This part rings the four propellers of a 105 g camera drone, holds its battery and is what it stands on. Measured from the ground under the rotors' centre, the 45 mm propellers turn on a 57.1 mm square with their blades 18 to 22.3 mm up; four M2 screws come down 18.4 mm ahead of, behind and beside the centre onto seats 25 mm up; and a 28 g pack of 16 x 14 x 60 mm, half a millimetre more or less, slides in lengthwise from the rear under the propellers, its middle 1 mm behind the centre, with a 21 x 11 mm receiver taped above it. The whole may be 125 mm wide, must take bumps into walls at 1.5 m/s and hold the pack without tools while it pushes down with 0.9 N at full throttle; 30,000 are needed a year.

Bumps call for a tough plastic and the volume for a mould, so this is one PA12 injection moulding.

Each ring has a 47 mm throat, 1 mm clear of the blade tips, and opens upward like a bell mouth to a 54.2 mm rim. Walls are about 1 to 1.5 mm thick. Thin webs and ribs join the rings, and 5.4 mm posts with 3 mm bores for threaded inserts stand in the gaps between them.

The cage is 17 mm wide and 14.6 high inside. A tapered tongue rises 2.1 mm above its floor, so a nominal pack bends it by 1.5 mm and is pressed against the roof bars. Windows beside the tongue let the floor bar twist with it. A stop reaches 3 mm down over the pack's nose.

In plan, the floor ends 6.8 mm from the centre and the roof begins at 7.3 mm. The roof doesn't cover the floor, so two mould halves make the part without slides.

The model, in CadQuery:

```python
"""Guard."""

import math
import cadquery as cq

WHEELBASE = 80.8
ROTOR = WHEELBASE / 2 / math.sqrt(2)
ARM_TURN = {"front left": 225, "rear left": 315, "rear right": 45, "front right": 135}
DUCT_BOTTOM, DUCT_THROAT_Z, DUCT_RIM_Z, DUCT_TOP = 18.4, 18.8, 22.7, 23.3
DUCT_THROAT, DUCT_RIM = 23.5, 27.1
DUCT_INSIDE = [(DUCT_THROAT, DUCT_THROAT_Z), (24.4, 21.1), (26.3, DUCT_TOP)]
DUCT_OUTSIDE = [(26.9, 22.3), (25.4, 20.8), (24.7, DUCT_THROAT_Z)]
WEB_OUT, WEB_R, WEB_T, WEB_SWEEP = 42, 19, 1.1, 40
RIB_BOTTOM, RIB_TOP, RIB_T, RIB_L, RIB_PITCH = 18.6, 23.1, 1.1, 16, 3.2
BRIDGE_AT, BRIDGE_W, BRIDGE_L, BRIDGE_BOTTOM = 29.4, 1.2, 8, 21.3
WEB_BLEND, BRIDGE_BLEND, GATE_PAD_W, GATE_PAD_T = 1, 0.6, 2.6, 0.15
POST_D, POST_TOP = 5.4, 25
INSERT_D = 3
DRAFT, LEAST_DRAFT, LEAD_IN = 1, 0.6, 0.3
PACK_W = 16
PACK_H = 14
CAGE_T, CAGE_WALL, CAGE_PLAY, CAGE_RAIL_H = 1.2, 1.3, 0.6, 2.6
CAGE_IN, CAGE_ROOF = PACK_W / 2 + 0.5, CAGE_T + PACK_H + CAGE_PLAY
FLOOR_BAR, ROOF_BAR = (3, 6.8), (8.6, 10.3)  # from and to along x
CAGE_LEAD_L, CAGE_LEAD = 0.8, 30  # each bar's rear edge leads the pack in
RAMP_END, RAMP_NOSE = -7.3, 0.25  # the front roof bar has a ramp of its full height, since the tongue lifts the pack's nose
TONGUE_W, TONGUE_BLEND, TONGUE_END, TONGUE_PRELOAD = (3, 5.5), 4, -6.4, 1.5  # a tapered spring tongue presses the pack against the flat roof bars and the front post
TONGUE_ROOT, TONGUE_RISE, TONGUE_SPAN = FLOOR_BAR[0], CAGE_PLAY + TONGUE_PRELOAD, TONGUE_W[1] + 2 * TONGUE_BLEND
FLOOR_RIM, FLOOR_BLEND = 0.3, 1  # the floor is open beside the tongue, so that its bar twists over its whole length
POST_LEAD = 0.5  # the front post reaches down to the roof's level, with a lead-in, and keeps the pack from rocking on the tongue
PACK_STOP_W, PACK_STOP_Z = (8, 3), 12.8  # the front bridge reaches down to stop the pack in its balanced place
CREASE_SLOPE = (ROOF_BAR[0] - FLOOR_BAR[1] - 0.2) / (CAGE_ROOF - CAGE_T)
LEG = [(9.4, 0), (9.4, CAGE_T), (13.6, 20.6), (12.4, RIB_TOP), (8.6, RIB_TOP), (5.2, CAGE_RAIL_H)]
STACK = 26
STACK_R = STACK / math.sqrt(2)
RECEIVER_W = 11
sin, cos, tan = (lambda a, f=f: f(math.radians(a)) for f in (math.sin, math.cos, math.tan))


def polar(r, turn):
    return r * cos(turn), r * sin(turn)


def both_sides(half):
    """A half outline on +y, closed by its mirror image."""
    return [*half, *[(x, -y) for x, y in reversed(half)]]


def both_ends(half):
    return [*half, *[(-x, y) for x, y in reversed(half)]]


def turned(points):
    """A solid of revolution about z, from (radius, height) corners."""
    return cq.Workplane("XZ").polyline(points).close().revolve(360, (0, 0, 0), (0, 1, 0))


def cage_crease(z):
    return FLOOR_BAR[1] + 0.1 + (z - CAGE_T) * CREASE_SLOPE


def drafted_section(centre, thickness, low, high):
    """A wall's section, thickest at the guard's parting line."""
    side = [(thickness / 2 - abs(z - DUCT_RIM_Z) * tan(DRAFT), z) for z in (low, DUCT_RIM_Z, high)]
    return [(centre + x, z) for x, z in both_ends(side)]


ROTOR_AT = {name: polar(WHEELBASE / 2, turn) for name, turn in ARM_TURN.items()}
STACK_AT = [polar(STACK_R, 90 * k) for k in range(4)]

bowl = (
    cq.Workplane("XZ")
    .moveTo(*DUCT_OUTSIDE[-1])
    .lineTo(DUCT_OUTSIDE[-1][0] - 0.2, DUCT_BOTTOM)
    .lineTo(0, DUCT_BOTTOM)
    .lineTo(0, DUCT_TOP)
    .lineTo(DUCT_RIM - 0.5, DUCT_TOP)
    .threePointArc((DUCT_RIM, DUCT_RIM_Z), DUCT_OUTSIDE[0])
    .threePointArc(*DUCT_OUTSIDE[1:])
    .close()
    .revolve(360, (0, 0, 0), (0, 1, 0))
)
air = (
    cq.Workplane("XZ")
    .moveTo(*DUCT_INSIDE[0])
    .threePointArc(*DUCT_INSIDE[1:])
    .lineTo(DUCT_INSIDE[-1][0] + 1, DUCT_TOP + 0.6)
    .lineTo(0, DUCT_TOP + 0.6)
    .lineTo(0, DUCT_BOTTOM - 0.2)
    .lineTo(DUCT_THROAT + 0.3, DUCT_BOTTOM - 0.2)
    .close()
    .revolve(360, (0, 0, 0), (0, 1, 0))
)
web = (
    cq.Workplane("XZ")
    .polyline(drafted_section(WEB_R + WEB_T / 2, WEB_T, RIB_BOTTOM, RIB_TOP))
    .close()
    .revolve(2 * WEB_SWEEP, (0, 0, 0), (0, 1, 0))
    .rotate((0, 0, 0), (0, 0, 1), 180 - WEB_SWEEP)
    .translate((WEB_OUT + WEB_R, 0, 0))
)

# the two windows between neighbouring ducts
level, blend_h = cq.Workplane("XY", origin=(0, 0, BRIDGE_BOTTOM)), RIB_TOP - BRIDGE_BOTTOM
gaps = (
    level.polyline(both_sides([(STACK_R, ROTOR / 2), (WEB_OUT + 4, ROTOR / 2)])).close().extrude(blend_h)
    .cut(level.pushPoints([(ROTOR, ROTOR), (ROTOR, -ROTOR)]).circle(DUCT_RIM - 0.15).extrude(blend_h))
    .cut(level.moveTo(WEB_OUT + WEB_R, 0).circle(WEB_R + WEB_T - 0.1).extrude(blend_h))
    .cut(level.moveTo(BRIDGE_AT, 0).rect(BRIDGE_W - 0.15, BRIDGE_L).extrude(blend_h))
)
corners = [e.Center() for e in gaps.edges("|Z").vals()]
roots = [(c, WEB_BLEND if c.x > BRIDGE_AT + BRIDGE_W else BRIDGE_BLEND) for c in corners if c.x > STACK_R + 1]
for at, r in roots:
    gaps = gaps.edges(cq.selectors.NearestToPointSelector(at.toTuple())).fillet(r)

# all that joins two neighbouring ducts
link = cq.Workplane("XY")
for at, r in roots:  # blends at the roots of web and bridge
    link = link.union(level.moveTo(at.x, at.y).circle(2.2 * r).extrude(blend_h))
link = (
    link.cut(gaps)
    .cut(level.moveTo(WEB_OUT + WEB_R, 0).circle(WEB_R + WEB_T / 2).extrude(blend_h))
    .union(web)
    .union(
        cq.Workplane("XZ")
        .polyline(drafted_section(BRIDGE_AT, BRIDGE_W, BRIDGE_BOTTOM, RIB_TOP))
        .close()
        .extrude(BRIDGE_L / 2, both=True)
    )
)
for side in (-1, 1):
    link = link.union(
        cq.Workplane("XZ")
        .polyline(drafted_section(STACK_R + side * RIB_PITCH / 2, RIB_T, RIB_BOTTOM, RIB_TOP))
        .close()
        .extrude(RIB_L / 2, both=True)
    )
link = link.union(
    turned([(0, RIB_BOTTOM), *[(POST_D / 2 - abs(z - DUCT_RIM_Z) * tan(DRAFT), z) for z in (RIB_BOTTOM, DUCT_RIM_Z, POST_TOP)], (0, POST_TOP)])
    .translate((STACK_R, 0, 0))
)

# a quarter of the cage's sides; the inner face is drafted both ways from a crease
sections = []
for z in (0, RIB_TOP):
    crease, inner, outer = cage_crease(z), CAGE_IN + z * tan(LEAST_DRAFT), CAGE_IN + CAGE_WALL + z * tan(DRAFT)
    points = [(0, inner), (crease, inner), (crease + 5.5, inner + 5.5 * 2 * tan(LEAST_DRAFT) / CREASE_SLOPE), (crease + 5.5, outer), (0, outer)]
    sections.append(cq.Wire.makePolygon([cq.Vector(x, y, z) for x, y in points], close=True))
wall = cq.Workplane(obj=cq.Solid.makeLoft(sections, True)).intersect(
    cq.Workplane("XZ").polyline(both_ends(LEG)).close().extrude(2 * CAGE_IN, both=True)
)

cage = wall.mirror("YZ", union=True).mirror("XZ", union=True)
lead = CAGE_LEAD_L * tan(CAGE_LEAD)
# the floor and the two roof bars
end = FLOOR_BAR[1]
bars = [[(-end, 0), (end, 0), (end, CAGE_T - lead), (end - CAGE_LEAD_L, CAGE_T), (-end, CAGE_T)]]
for start, end in (ROOF_BAR, (-ROOF_BAR[1], -ROOF_BAR[0])):
    bars.append([(start, CAGE_ROOF), (end - CAGE_LEAD_L, CAGE_ROOF), (end, CAGE_ROOF + lead), (end, CAGE_ROOF + CAGE_T), (start, CAGE_ROOF + CAGE_T)])
for bar in bars:
    cage = cage.union(cq.Workplane("XZ").polyline(bar).close().extrude(CAGE_IN + CAGE_WALL - 0.3, both=True))
start, top = -ROOF_BAR[0] - CAGE_LEAD_L, CAGE_ROOF + CAGE_T
cage = cage.union(
    cq.Workplane("XZ")
    .polyline([(start, CAGE_ROOF), (RAMP_END, top - RAMP_NOSE), (RAMP_END, top), (start, top)])
    .close()
    .extrude(RECEIVER_W / 2, both=True)
)
tip = -FLOOR_BAR[1]
# room for the tongue
cage = cage.cut(
    cq.Workplane("XY", origin=(tip, 0, 0)).box(TONGUE_ROOT - tip, TONGUE_SPAN, CAGE_T, centered=(False, True, False))
)
tongue = (
    cq.Workplane("XZ")
    .polyline([(TONGUE_ROOT, 0), (TONGUE_ROOT, CAGE_T), (TONGUE_END, CAGE_T + TONGUE_RISE), (tip, CAGE_T + TONGUE_RISE - 0.1), (tip, TONGUE_RISE), (TONGUE_END, TONGUE_RISE)])
    .close()
    .extrude(TONGUE_SPAN / 2, both=True)
    .edges(">Z")
    .fillet(1.5)
)
# one on each side of the tongue
rim, window_h = CAGE_IN - FLOOR_RIM, CAGE_T + TONGUE_RISE
window = (
    cq.Workplane("XY")
    .polyline([(tip, TONGUE_W[0] / 2), (TONGUE_ROOT, TONGUE_W[1] / 2), (TONGUE_ROOT, rim), (tip, rim)])
    .close()
    .extrude(window_h)
)
for y, r in ((TONGUE_W[1] / 2, TONGUE_BLEND), (rim, FLOOR_BLEND)):
    window = window.edges(cq.selectors.NearestToPointSelector((TONGUE_ROOT, y, window_h / 2))).fillet(r)
cage = cage.union(tongue).cut(window.mirror("XZ", union=True))

# for the pack's nose
stop = (
    cq.Workplane("XZ")
    .polyline(drafted_section(-BRIDGE_AT, BRIDGE_W + 0.2, PACK_STOP_Z, RIB_TOP - 0.3))
    .close()
    .extrude(BRIDGE_L / 2, both=True)
    .intersect(
        cq.Workplane("YZ")
        .polyline(both_ends([(PACK_STOP_W[1] / 2, PACK_STOP_Z), (PACK_STOP_W[0] / 2, DUCT_BOTTOM), (PACK_STOP_W[0] / 2 + 0.5, DUCT_THROAT_Z), (PACK_STOP_W[0] / 2 + 0.5, RIB_TOP)]))
        .close()
        .extrude(-WEB_OUT)
    )
)

guard = cq.Workplane("XY")
for x, y in ROTOR_AT.values():
    guard = guard.union(bowl.translate((x, y, 0)))
for k in range(4):
    guard = guard.union(link.rotate((0, 0, 0), (0, 0, 1), 90 * k))
guard = guard.union(cage).union(stop)


def post(z):
    return POST_D / 2 - (DUCT_RIM_Z - z) * tan(DRAFT)


# the front post's foot, on the pack
guard = guard.union(
    turned([(0, CAGE_ROOF), (post(CAGE_ROOF) - POST_LEAD, CAGE_ROOF), *[(post(z), z) for z in (CAGE_ROOF + POST_LEAD, RIB_BOTTOM)], (0, RIB_BOTTOM)])
    .translate((-STACK_R, 0, 0))
)
for side in (-1, 1):  # a flat pad on each side web
    guard = guard.union(
        cq.Workplane("YZ")
        .polyline(drafted_section(side * (WEB_OUT - WEB_T / 2 + GATE_PAD_T), WEB_T, RIB_BOTTOM, RIB_TOP))
        .close()
        .extrude(GATE_PAD_W / 2, both=True)
    )
for x, y in ROTOR_AT.values():
    guard = guard.cut(air.translate((x, y, 0)))
bore = turned([(0, 0), (INSERT_D / 2, 0), (INSERT_D / 2, POST_TOP - LEAD_IN), (INSERT_D / 2 + LEAD_IN, POST_TOP), (0, POST_TOP)])
for x, y in STACK_AT:
    guard = guard.cut(bore.translate((x, y, 0)))

result = guard
```
